A welded mesh door in a safety fence, 2740 mm high and about 60 kg, needs its upright on the latch side. Three rails, 50 mm deep, meet it at heights of 25, 1370 and 2715 mm above its lower end and must lie flush with it on both faces. A door handle with the lock's tongue goes on the outer face and a bow handle on the inner one, both centred 1300 mm up, with M5 screws 60 mm apart outside and 120 mm apart inside. People pull on either handle with up to 300 N, many times a day, and there is no access to the inside of the upright once the door is welded; one door a cell makes 40 a year.

The rails set the depth, so the upright is a 50 mm square tube in S235, sawn to 2740 and welded to them.

The handles set the wall. With no access inside, nuts are out, and the screws must hold in the tube itself. A 2 mm wall gives an M5 thread only 2 / 0.8 = 2.5 turns, which daily pulling would soon wear out. A 5 mm wall gives six turns, as much as a nut. Rivet nuts in a thin tube would also work, but they can spin loose, and this is the door's lock side. The thicker tube weighs about 18 kg, which I accept.

The four holes are drilled and tapped on the middle line of their faces: at 1270 and 1330 outside, and at 1240 and 1360 inside. Each goes through one wall only.

The model, in build123d:

```python
"""Handle stile."""

from collections import namedtuple
from build123d import *

TABLE_TOP = 400
FLOOR = Pos(0, 0, TABLE_TOP)  # the floor that the fence stands on, in the cell's frame; the upright itself is drawn with its lower end at z = 0
DOWN = Rot(180, 0, 0)
TO_Y = Rot(-90, 0, 0)
CUT = Mode.SUBTRACT


def on(frame, points, z=0):
    """Places at these points of a frame, at height z."""
    return [frame * Pos(x, y, z) for x, y in points]


def grid(xs, ys):
    return [(x, y) for x in xs for y in ys]


def both(v):
    return -v, v


def holes(places, d, depth):
    """Holes that go down from each place."""
    with Locations(*places):
        Cylinder(d / 2, depth, align=(Align.CENTER, Align.CENTER, Align.MAX), mode=CUT)


Stock = namedtuple("Stock", "w h wall length")  # a wall of 0: flat bar


def stock(s):
    """A sawn length along z, with w along x."""
    with BuildSketch() as cut:
        if s.wall:
            RectangleRounded(s.w, s.h, 2 * s.wall)
            RectangleRounded(s.w - 2 * s.wall, s.h - 2 * s.wall, s.wall, mode=CUT)
        else:
            Rectangle(s.w, s.h)
    extrude(cut.sketch, amount=s.length)


BAY, BAYS_X, BAYS_Y, FENCE_H, FENCE_FOOT_T, FENCE_CAP_T = 1100, 6, 5, 2920, 10, 4
FENCE_POST = Stock(100, 100, 6, FENCE_H - FENCE_FOOT_T - FENCE_CAP_T)
PANEL_LOW, FRAME, DOOR_GAP = 150, 50, 10
STILE = Stock(FRAME, FRAME, 2, 2740)
BAYS = [FLOOR * Pos(0, BAY * k) * Rot(0, 0, 90) for k in range(BAYS_Y)] + [FLOOR * Pos(BAY * k, BAY * BAYS_Y) for k in range(BAYS_X)] + [
    FLOOR * Pos(BAY * BAYS_X, BAY * (BAYS_Y - k)) * Rot(0, 0, -90) for k in range(BAYS_Y)]
DOOR_BAY = BAYS_Y + BAYS_X + 2
DOOR = BAYS[DOOR_BAY]
DOOR_FRAME = DOOR * Pos(0, 25)  # flush with the posts' outer faces
LATCH = DOOR * Pos(BAY - FENCE_POST.w / 2, FENCE_POST.w / 2, 1450) * TO_Y


def stiles(bay, gap=0):
    x = (FENCE_POST.w + FRAME) / 2 + gap
    return [bay * Pos(x, 0, PANEL_LOW), bay * Pos(BAY - x, 0, PANEL_LOW) * Rot(0, 0, 180)]


HANDLE_HOLES = grid([-DOOR_GAP - FRAME / 2], both(30))
HANDLE_M = 5
INSIDE_HANDLE, INSIDE_HOLES = LATCH * Pos(-DOOR_GAP - FRAME / 2, 0, -FRAME) * DOWN, grid([0], both(60))
DOOR_STILE = STILE._replace(wall=5)

with BuildPart() as stile:
    stock(DOOR_STILE)
    holes([stiles(DOOR_FRAME, DOOR_GAP)[1].inverse() * p for p in on(LATCH, HANDLE_HOLES) + on(INSIDE_HANDLE, INSIDE_HOLES)], HANDLE_M, DOOR_STILE.wall)

result = stile.part
```
